Design the outer half of a walking toy's left front leg. It carries the foot and is driven directly by a crank.

Datum: the leg's pivot, on the plane where the inner cover closes the leg; x forward, y outward, z up.

- Crank pin: 7.6 mm across, tapering slightly, ending at y = 5.8 mm under a retaining head of 10 mm. It circles at 3 mm radius.
- Guide pin on the body: 8 mm across, ending at y = 3 mm with a 0.5 mm lead-in, 14 mm above the crank's centre. It keeps the leg upright as it swings.
- Sole: 25 x 18 mm, top face at z = -58 mm, centred on x 7.5, y 2.8. It has two 2.4 mm pegs, 8.5 mm ahead and behind, and a central 2.6 mm screw.
- Inner cover: 2.4 mm pegs, 2.5 mm long, at x -10, z 8 and x 9, z -10.

A plush sleeve is glued over the leg. A child may pull the foot forward with 70 N; at the crank's front and rear positions nothing gives way. 100,000 a year.

The bad case is the pull at a dead centre. The leg is then a lever: 70 N x 58 / 14.3 puts about 280 N on the guide pin. The round pin meets the slot's straight side on a line, 2.5 mm long before its lead-in. With both in ABS the pressure peaks near 110 MPa on a strip 1.3 mm wide, and leaves a dent of about 0.05 mm, with which the leg still runs.

This pull sets the thickness of the slot's rim. The rim is about 6 mm deep, and its side spans 6.6 mm between the round ends: 280 N x 6.6 / 8 is 231 N mm, which would bend a rim of 1.6 mm at 90 MPa, and ABS yields at about 40. The cover's own slot is 0.1 mm wider, so the rim is loaded first. It is therefore 2.9 mm thick, which brings the stress down to 27 MPa and still leaves 1 mm for the mould's steel between the rim and the boss round the rear peg's socket.

The slot is 8.24 mm wide and lets the pin move 3.3 mm each way, just over the crank's throw. Its rim and the 13 mm hub form one body, blended together and joined to the shell, so the force between the two pins does not have to travel through the thin skin. The hub's bore is 7.85 mm and 5.6 mm long, which leaves the retaining head 0.2 mm of end play. A recess from outside takes the head.

The rest is a hollow paw shape with a 1.3 mm wall, open toward the inner cover, so a plain two-part mould makes its main form. The ankle is cut flat for the sole. A boss there holds the screw and is cored from outside to avoid a thick lump. Two small sockets take the cover's pegs.

The part in FreeCAD (millimetres):

```python
"""Left fore outer shell. From the leg's pivot. It carries the hub, the slot and the sole."""

import math
import FreeCAD as App
import Part
from FreeCAD import Vector

WALL = 1.6
DRAFT = 1.0
PIN_DRAFT = 0.6
PLAY = 0.2
ROOT_R = 0.65  # inside corners of thin walls and ribs
BLEND_R, WEB_R = 1.2, 1.5  # corners that another fillet runs round: of a wall, and between boss and rib
SCREW_PILOT = 2.2

FORE = (
    (-4, -64.5, 17.5, -64.5, 10, 7, 2.2, 2.2),
    (-11, -53, 26, -52, 14, 14, 2.2, 2.2),
    (-9.5, -41, 23, -38.5, 13.5, 15, 2.2, 2.2),
    (-10.5, -27, 19, -26, 12, 9.5, 2.2, 2.2),
    (-14, -10, 17, -9, 10, 3.5, 2.1, 2.1),
    (-16, 5, 16, 6, 9, 3, 2, 2),
    (-15, 17.5, 14, 18.5, 7, 3, 2, 2),
    (-8.5, 26, 9.5, 26, 4, 2.5, 2, 2),
    (1, 29, 1, 29, 0, 0, 2, 2),
)
CRANK, THROW, SHOULDER_RISE = (44, 65), 3, 14
LEG_WALL = 1.3
LEG_ROOM = 0.95
FORE_HUB, HUB_L, LEG_HEAD = 13, 5.6, 10
FORE_PEGS = ((-10, 8), (9, -10))
LEG_PEG = 2.4
GUIDE_PIN = 8
SLOT_RIM = 2.9  # round the fore leg's slot, whose side bears 280 N when the foot is pulled at a dead centre
CRANK_PIN = 8
SOLE_T = 4
SOLE_Y = 2.8
FORE_FOOT = (7.5, THROW - CRANK[1])  # middle of the sole, from the leg's pivot
FORE_SOLE = (25, 18)
SOLE_PEG, SOLE_BOSS = 2.4, (6.8, 8.4)


def tan(angle):
    return math.tan(math.radians(angle))


def pin(start, end, d, draft=PIN_DRAFT):
    """A round pin or hole, d across at its start and narrowing by the draft."""
    way = end - start
    length = way.Length
    if draft:
        return Part.makeCone(d / 2, d / 2 - length * tan(draft), length, start, way)
    return Part.makeCylinder(d / 2, length, start, way)


def post(centre, y0, y1, d, draft=PIN_DRAFT):
    return pin(Vector(centre[0], y0, centre[1]), Vector(centre[0], y1, centre[1]), d, draft)


def hub(z0, z1, d, draft=PIN_DRAFT, centre=(0, 0)):
    return pin(Vector(centre[0], centre[1], z0), Vector(centre[0], centre[1], z1), d, draft)


def socket(centre, depth, d, lead):
    """A hole from the joint, d across behind the lead-in at its start."""
    mouth = Part.makeCone(d / 2 + lead, d / 2, lead, Vector(centre[0], 0, centre[1]), Vector(0, 1, 0))
    return mouth.fuse(post(centre, lead, depth, d))


def block(x0, x1, z0, z1, y0, y1, draft):
    """A block with those sides at y0, narrowing by the draft toward y1."""
    rims = []
    for e, y in ((0, y0), ((y1 - y0) * tan(draft), y1)):
        corners = [(x0 + e, z0 + e), (x1 - e, z0 + e), (x1 - e, z1 - e), (x0 + e, z1 - e), (x0 + e, z0 + e)]
        rims.append(Part.makePolygon([Vector(x, y, z) for x, z in corners]))
    return Part.makeLoft(rims, True, True)


def guide_slot(y0, y1, draft, more=0.0):
    """Straight for the shoulder pin, narrowing by the draft from y0 to y1."""
    r0 = GUIDE_PIN / 2 + 0.12 + more
    low, high = SHOULDER_RISE - THROW - 0.3, SHOULDER_RISE + THROW + 0.3
    rims = []
    for r, y in ((r0, y0), (r0 - (y1 - y0) * tan(draft), y1)):
        a, b = Vector(r, y, low), Vector(-r, y, low)
        c, d = Vector(-r, y, high), Vector(r, y, high)
        curves = [
            Part.Arc(a, Vector(0, y, low - r), b),
            Part.LineSegment(b, c),
            Part.Arc(c, Vector(0, y, high + r), d),
            Part.LineSegment(d, a),
        ]
        rims.append(Part.Wire([curve.toShape() for curve in curves]))
    return Part.makeLoft(rims, True, True)


def middle(edge):
    return edge.valueAt((edge.FirstParameter + edge.LastParameter) / 2)


def new_edges(body, *parts):
    """Those edges of a body that none of its parts had, and that leave the joint at y = 0."""
    old = Part.Compound([edge for part in parts for edge in part.Edges])
    edges = [e for e in body.Edges if middle(e).y > 0.01 and Part.Vertex(middle(e)).distToShape(old)[0] > 1e-3]
    return sorted(edges, key=lambda e: middle(e).dot(Vector(1, 2, 3)))


def course(rows):
    """Smooth curves through a form's rows: its section at any share of its length, and that length."""
    knots = [((r[0] + r[2]) / 2, (r[1] + r[3]) / 2, (r[2] - r[0]) / 2, (r[3] - r[1]) / 2, *r[4:]) for r in rows]
    steps = [
        math.hypot(math.dist(a[:4], b[:4]), math.dist(p[:2], q[:2]), b[4] - a[4]) / math.sqrt(3)
        for a, b, p, q in zip(rows, rows[1:], knots, knots[1:])
    ]
    last, slopes = len(steps), []
    for column, values in enumerate(zip(*knots)):
        rate = [(b - a) / h for a, b, h in zip(values, values[1:], steps)]
        m, size = [0.0] * (last + 1), 2 <= column <= 5
        for _ in range(30):
            m[0] = (3 * rate[0] - m[1]) / 2 if size or rows[0][4] else 0
            m[last] = (3 * rate[-1] - m[last - 1]) / 2 if size or rows[-1][4] else 0
            for i in range(1, last):
                m[i] = (steps[i] * (3 * rate[i - 1] - m[i - 1]) + steps[i - 1] * (3 * rate[i] - m[i + 1])) / (2 * (steps[i - 1] + steps[i]))
        slopes.append(m)

    def section(share):
        s, k = share * sum(steps), 0
        while k < last - 1 and s > steps[k]:
            s, k = s - steps[k], k + 1
        t, h = s / steps[k], steps[k]
        return [
            (1 + 2 * t) * (1 - t) ** 2 * a + t * (1 - t) ** 2 * h * m[k] + t * t * (3 - 2 * t) * b + t * t * (t - 1) * h * m[k + 1]
            for a, b, m in zip(knots[k], knots[k + 1], slopes)
        ]

    return section, sum(steps)


section, length = course(FORE)


def on_form(share, turn):
    x, z, dx, dz, outer, _, first, second = section(share)
    c, s = -math.cos(math.radians(turn)), math.sin(math.radians(turn))
    n = second if c > 0 else first
    r = (abs(c) ** n + abs(s) ** n) ** (-1 / n)
    return Vector(x + dx * r * c, outer * r * s, z + dz * r * c)


def spot(share, turn, grow=0.0):
    """A point on the left half of the form that has grown all round. The form leans in from its seam by the draft."""
    along = on_form(share + 1e-4, turn) - on_form(share - 1e-4, turn)
    normal = along.cross(on_form(share, turn + 0.05) - on_form(share, turn - 0.05))
    normal.normalize()
    point = on_form(share, turn) + normal * grow
    return point - Vector(normal.x, 0, normal.z) * (point.y * tan(1.5 * DRAFT))


def half(grow=0.0, upto=1.0):
    """The left half of the form as a solid; its closed end is left with a small flat."""
    count, around = 36, 18
    last = min(upto, 1 - 1.2 / length)
    grid = [[spot(last * i / count, 180 * j / around, grow) for j in range(around + 1)] for i in range(count + 1)]
    for i in (0, -1):
        start = grid[i][0]
        flat = (grid[i][-1] - start).cross(Vector(0, 1, 0))
        flat.normalize()
        grid[i] = [p - flat * flat.dot(p - start) for p in grid[i]]
    surface = Part.BSplineSurface()
    surface.approximate(grid, 3, 3, 2, 0.03, ParamType="ChordLength")
    skin = surface.toShape()
    seam_a, seam_b, end_a, end_b = sorted(skin.Edges, key=lambda edge: middle(edge).y)
    chord_a, chord_b = [Part.makeLine(end.Vertexes[0].Point, end.Vertexes[1].Point) for end in (end_a, end_b)]
    wires = [Part.Wire([end_a, chord_a]), Part.Wire([end_b, chord_b]), Part.Wire([seam_a, chord_a, seam_b, chord_b])]
    faces = Part.Compound([skin] + [Part.Face(wire) for wire in wires])
    faces.sewShape()
    return Part.Solid(faces)


def below(height):
    return Part.makeBox(300, 300, 150, Vector(-150, -150, height - 150))


foot, sole = FORE_FOOT, FORE_SOLE
ankle, (w, h) = foot[1] + SOLE_T, SOLE_BOSS
room, inside = half(-LEG_WALL, LEG_ROOM), half(-LEG_WALL / 2, LEG_ROOM + 0.01)

# the hub and the slot's rim as one body, growing by the draft toward the wall
parts = [post((0, 0), 0, 15, FORE_HUB, -PIN_DRAFT), guide_slot(0, 15, -PIN_DRAFT, SLOT_RIM)]
web = parts[0].fuse(parts[1]).removeSplitter()
web = web.makeFillet(WEB_R, new_edges(web, *parts))
hub_and_slot = web.cut(guide_slot(0, 20, PIN_DRAFT))

sole_boss = block(foot[0] - w / 2, foot[0] + w / 2, ankle + 0.5, ankle + h, 0, 25, -PIN_DRAFT)
upper = [e for e in sole_boss.Edges if e.Length > 20 and e.CenterOfMass.z > ankle + h / 2]
sole_boss = sole_boss.makeFillet(ROOT_R + LEG_WALL, upper)

# the room ends at the floor over the sole, which leans by the draft
under_floor = below(ankle + WALL).rotated(Vector(0, 0, ankle), Vector(1, 0, 0), DRAFT)
hollow = room.cut(under_floor)
hollow = hollow.makeFillet(BLEND_R, new_edges(hollow, room, under_floor))
shell = half().cut(hollow).cut(below(ankle))

for feature in (hub_and_slot, sole_boss):
    added = feature.common(inside)
    joined = shell.fuse(added).removeSplitter()
    shell = joined.makeFillet(ROOT_R, new_edges(joined, shell, added))

pegs = [
    post(centre, 0, 20, LEG_PEG + 2.2, -PIN_DRAFT).cut(socket(centre, 20, LEG_PEG + 0.12, 0.3)).common(inside)
    for centre in FORE_PEGS
]
shell = shell.fuse(pegs).removeSplitter()

# from outside, under the plush: the recess for the pivot screw's head, and the core behind the sole's screw
recess = post((0, 0), HUB_L, 25, LEG_HEAD + 0.6, -PIN_DRAFT)
core_w = w / 2 - LEG_WALL
core = block(foot[0] - core_w, foot[0] + core_w, ankle + LEG_WALL + 0.3, ankle + h - LEG_WALL, 2 * SOLE_Y, 25, -PIN_DRAFT)
core = core.makeFillet(ROOT_R, core.Edges)

foot_holes = [hub(ankle, ankle + h - 1.2, SCREW_PILOT, PIN_DRAFT, (foot[0], SOLE_Y))]
for way in (1, -1):
    x = foot[0] + way * (sole[0] / 2 - 4)
    foot_holes.append(hub(ankle, ankle + WALL + 0.4, SOLE_PEG + PLAY, 0, (x, SOLE_Y)))

shell = shell.cut([recess, core] + foot_holes)
shell = shell.cut(post((0, 0), 0, HUB_L, CRANK_PIN - 0.15))

result = shell.removeSplitter()
Part.show(result)
```
